Tray racks in an oven and a proofer hang on studs that stand out from the chamber's 1.2 stainless wall, in 8.2 holes. The rack's plate is 1.2 thick, with its near face 55 from the wall. It has keyholes: a 13 entry hole with a slot 7.4 wide above. The rack is lifted on and off by hand for washing. Two of a rack's four studs may carry it all, 70 N each. The joint with the wall must be steam-tight, at up to 250 °C. A stack takes 16, so 4,800 a year.

At 4,800 a year, a plain round part from a bar lathe is the obvious choice. I take 304, which welds to the wall and stands the steam.

The body is 16 in diameter and 55 long, so its end face sets the rack's distance. Behind it, a spigot of 8 x 4.2 passes through the wall and a 3 thick backing disc, and ends flush with the disc's outer face, where it is fused to the disc and seals the hole. The wide shoulder bears on the wall and steadies the stud. Even if the spigot took all the bending at its fused end, 70 N x 60 mm = 4.2 Nm would give 84 MPa.

The disc is there because the 1.2 wall alone is too weak for the stud. The load bends it with 70 N x 56 mm = 3.9 Nm. Even if the whole shoulder gripped the wall, the sheet's bending stress at the shoulder's edge would be 3M/(πrt²) = 3 x 3,920 / (π x 8 x 1.2²) = 325 MPa, and 304 yields at about 210 MPa cold and 120 MPa at 250 °C. The wall would buckle round the stud, the rack would sag and the seal could crack. So I ask the chamber wall's designer for a 304 disc behind each stud, 60 across and 3 thick with an 8.2 hole, welded all round to the wall's outside before the stud goes in. That leaves 87 MPa in the wall at the disc's edge, and at most 3 x 4,200 / (π x 4 x 3²) = 111 MPa in the disc at the spigot.

The neck is 7 in diameter and 2 long, which leaves the 1.2 plate 0.8 to slide freely. The head is 12 across and 1.5 thick: it passes the 13 entry and can't pull through the 7.4 slot. A 0.5 chamfer helps the plate find its way on.

The part in FreeCAD (millimetres):

```python
"""Rack post. A post with a neck and head for a rack's keyhole."""

import FreeCAD as App
import Part
from FreeCAD import Vector

SHEET = 1.2
POST_D = 16
POST_L = 55
SPIGOT_D = 8
SPIGOT_L = SHEET + 3  # through the wall and its backing disc
NECK_D = 7
NECK_L = 2
HEAD_D = 12
HEAD_H = 1.5

r, spigot, neck, head, top = POST_D / 2, SPIGOT_D / 2, NECK_D / 2, HEAD_D / 2, POST_L + NECK_L + HEAD_H

points = [
    (0, -SPIGOT_L), (spigot, -SPIGOT_L), (spigot, 0), (r, 0), (r, POST_L), (neck, POST_L),
    (neck, POST_L + NECK_L), (head, POST_L + NECK_L),
    (head, top - 0.5), (head - 0.5, top), (0, top),
]
profile = Part.makePolygon([Vector(x, 0, z) for x, z in points + points[:1]])

result = Part.Face(profile).revolve(Vector(0, 0, 0), Vector(0, 0, 1), 360)
Part.show(result)
```
